Job: let a caliper lock a suspension pivot at any angle while the robot's arm works. The pivot swings by 20° at most and is never braked at speed, so heat is no issue.

All lengths run from the shoulder on the pivot shaft. From there the shaft is a hexagon, 38 mm across flats and 12 mm long. Then comes an M35 × 1.5 thread that ends at 24 mm. A locknut 8 mm thick must clamp the part against the shoulder. A bronze flange of 68 mm diameter runs against the same face with 0.4 mm of end play.

The caliper's slot is 6.6 mm wide, starts 0.3 mm on the bush's side of the shoulder, and is open to a radius of 61.5 mm. Its 22 mm round pads press at a radius of 49 mm; the caliper body begins at a radius of 36 mm. Holding torque is 590 N m. Make 60 a year.

The slot and pads settle the rim: 120 mm in diameter, so that it covers the whole pad, and 6 mm thick, with 0.3 mm free on each side.

The torque settles the middle. On a hexagon only 6 mm long, 590 N m would press the flats with more than 400 MPa at their corners. I add a hub, so that the full 12 mm carries and the pressure halves. The hub is 56 mm in diameter, inside the caliper body. It is 14 mm long in all: 2 mm past the hexagon, so the nut clamps the part and not the shaft, with 10 mm of thread left for the 8 mm nut.

It is turned from 42CrMo4, bored to 37 mm and broached to 38.05 across flats. The face towards the bush stays flat, as it also takes the end thrust.

The part in build123d (millimetres):

```python
"""Brake disc."""

import functools
import math
from build123d import *

def polar(r, angle, centre=(0, 0)):
    return (centre[0] + r * math.cos(math.radians(angle)), centre[1] + r * math.sin(math.radians(angle)))


def ring(count, r, start=0, centre=(0, 0)):
    return [polar(r, start + 360 * k / count, centre) for k in range(count)]


HEX_PLAY = 0.05
PIVOT_HEX = 38
DISC_R = 60
DISC_T = 6
DISC_HUB = 14
WAY = {"X": Vector(1, 0, 0), "Y": Vector(0, 1, 0), "Z": Vector(0, 0, 1)}


def across(axis, at):
    return {"X": Plane.YZ.offset(at), "Y": Plane.XZ.offset(-at), "Z": Plane.XY.offset(at)}[axis]


def rounded(sketch, corners):
    """The sketch with the corner nearest each (u, v) rounded to r."""
    face = sketch.face()
    for u, v, r in corners:
        face = face.fillet_2d(r, [min(face.vertices(), key=lambda p: math.hypot(p.X - u, p.Y - v))])
    return Sketch([face])


def outline(points):
    """A polygon; a third number rounds that corner."""
    flat = [tuple(p[:2]) for p in points]
    if sum(a[0] * b[1] - a[1] * b[0] for a, b in zip(flat, flat[1:] + flat[:1])) < 0:
        flat.reverse()
    with BuildSketch() as sketch:
        Polygon(*flat, align=None)
    return rounded(sketch.sketch, [p for p in points if len(p) > 2 and p[2]])


def hexagon(flats):
    return outline(ring(6, flats / math.sqrt(3)))


def pad(axis, sketch, a, b, mode=Mode.ADD):
    extrude(across(axis, min(a, b)) * Sketch(sketch.faces()), amount=abs(b - a), dir=WAY[axis], mode=mode)


def pocket(axis, sketch, a, b):
    pad(axis, sketch, a, b, Mode.SUBTRACT)


def chamfered(corners):
    """The points of a polygon; a third number chamfers that corner."""
    points = []
    for before, p, after in zip(corners[-1:] + corners, corners, corners[1:] + corners[:1]):
        if len(p) == 2:
            points.append(p)
        else:
            points += [tuple(p[i] + (q[i] - p[i]) * p[2] / math.dist(p[:2], q[:2]) for i in (0, 1)) for q in (before, after)]
    return points


def turn(profile, axis="Z", at=(0, 0), mode=Mode.ADD):
    """Revolves a sketch, or corners given as (radius, place along the axis)."""
    if isinstance(profile, list):
        profile = outline(chamfered(profile))
    origin, radial = across(axis, 0).from_local_coords(at), across(axis, 0).x_dir
    revolve(Plane(origin, radial, radial.cross(WAY[axis])) * profile, Axis(origin, WAY[axis]), mode=mode)


@functools.cache
def make_brake_disc():
    with BuildPart() as part:
        turn([(PIVOT_HEX / 2 - 0.5, 0), (DISC_R, 0, 0.5), (DISC_R, -DISC_T, 0.5), (28, -DISC_T), (28, -DISC_HUB, 0.5), (PIVOT_HEX / 2 - 0.5, -DISC_HUB)])
        pocket("Z", hexagon(PIVOT_HEX + HEX_PLAY), -DISC_HUB, 0)
    return part.part


result = make_brake_disc()
```
